This is the fixed half of the torch holder on a welding robot. Take the torch axis as z, z = 0 at the holder's underside, x pointing away from the robot.

The torch sits in an insulating bush of 26 mm, whose 34 mm flange rests on top at z = 37. A 3 mm dowel, 6 long, enters the bush by 1.5 mm at x = -13, z = 31. The removable half is 44 mm wide and needs four M4 threads at y = ±16.5, z = 9 and 28.

The bracket's foot is 44 mm wide and ends at x = -19. Below z = 25 only its half from y = 0 to +22 remains, back to x = -44. Three M4 screws come through that half along y, at x = -36.5 and -26.5 (z = 18) and x = -31.5 (z = 8), and reach y = -8. Allow for 5 kg hanging on the torch, plus heat and spatter. 300 a year.

The torch must return to the same spot after every change, so the block locates on faces and the screws only hold. A tongue, 25 x 22 x 25 mm, fills the missing half of the bracket's foot and bears against it on two sides. With 5 kg hanging on the upright torch's axis the three screws see about 49 N x 0.0315 m = 1.54 N m, which is little.

The body is 18.5 mm thick, 44 wide and 37 high. Its front face stops 0.5 mm short of the torch axis, so that the halves grip the bush before they can touch. Behind the half bore 6 mm of wall remains, drilled through for the dowel that stops the bush from turning.

The clamp threads are 13 mm deep. They pass 1.5 mm from the bore, the thinnest place. Milled 6061 suits 300 a year: all faces are flat, and the bore can be finished with the two halves bolted together over a 1 mm spacer.

The part in FreeCAD (millimetres):

```python
"""Clamp block, drawn from the robot's tool flange: the torch axis is at x = 187, y = 0, and the holder's underside at z = -166."""

import FreeCAD as App
import Part
from FreeCAD import Vector

DOWEL_D = 3
LAP_THREAD = 10
CLAMP_THREAD = 13
BRACKET_W = 44
FOOT_IN = 143
FOOT_OUT = 168
FOOT_Z = -166
LAP_H = 25
LAP_SCREWS = [(150.5, -148), (160.5, -148), (155.5, -158)]
TORCH_X = 187
CLAMP_H = 37
CLAMP_GAP = 1
CLAMP_SCREWS = (33, 19)
BUSH_D = 26
BUSH_DOWEL = 6
BUSH_DOWEL_Z = 31
OUTWARD = Vector(1, 0, 0)
BUSH_PIN = Vector(-BUSH_D / 2, 0, BUSH_DOWEL_Z)


def lap_screw_places(y):
    return [Vector(x, y, z) for x, z in LAP_SCREWS]


def clamp_screw_places(x):
    return [Vector(x, a * CLAMP_SCREWS[0] / 2, FOOT_Z + (CLAMP_H + b * CLAMP_SCREWS[1]) / 2) for a in (-1, 1) for b in (-1, 1)]


face, half = TORCH_X - CLAMP_GAP / 2, BRACKET_W / 2
clamp = Part.makeBox(face - FOOT_OUT, BRACKET_W, CLAMP_H, Vector(FOOT_OUT, -half, FOOT_Z))
lap = Part.makeBox(FOOT_OUT - FOOT_IN, half, LAP_H, Vector(FOOT_IN, -half, FOOT_Z))
part = clamp.fuse(lap).removeSplitter()

torch = Vector(TORCH_X, 0, FOOT_Z)
holes = [Part.makeCylinder(BUSH_D / 2, CLAMP_H + 2, torch - Vector(0, 0, 1))]
holes += [Part.makeCylinder(2, LAP_THREAD, p, Vector(0, -1, 0)) for p in lap_screw_places(0)]
holes += [Part.makeCylinder(2, CLAMP_THREAD, p, OUTWARD * -1) for p in clamp_screw_places(face)]
# the dowel hole starts 1 mm inside the bore, to open into it over its full width
holes.append(Part.makeCylinder(DOWEL_D / 2, BUSH_DOWEL + 2, torch + BUSH_PIN + OUTWARD, OUTWARD * -1))
for hole in holes:
    part = part.cut(hole)

result = part.removeSplitter()
Part.show(result)
```
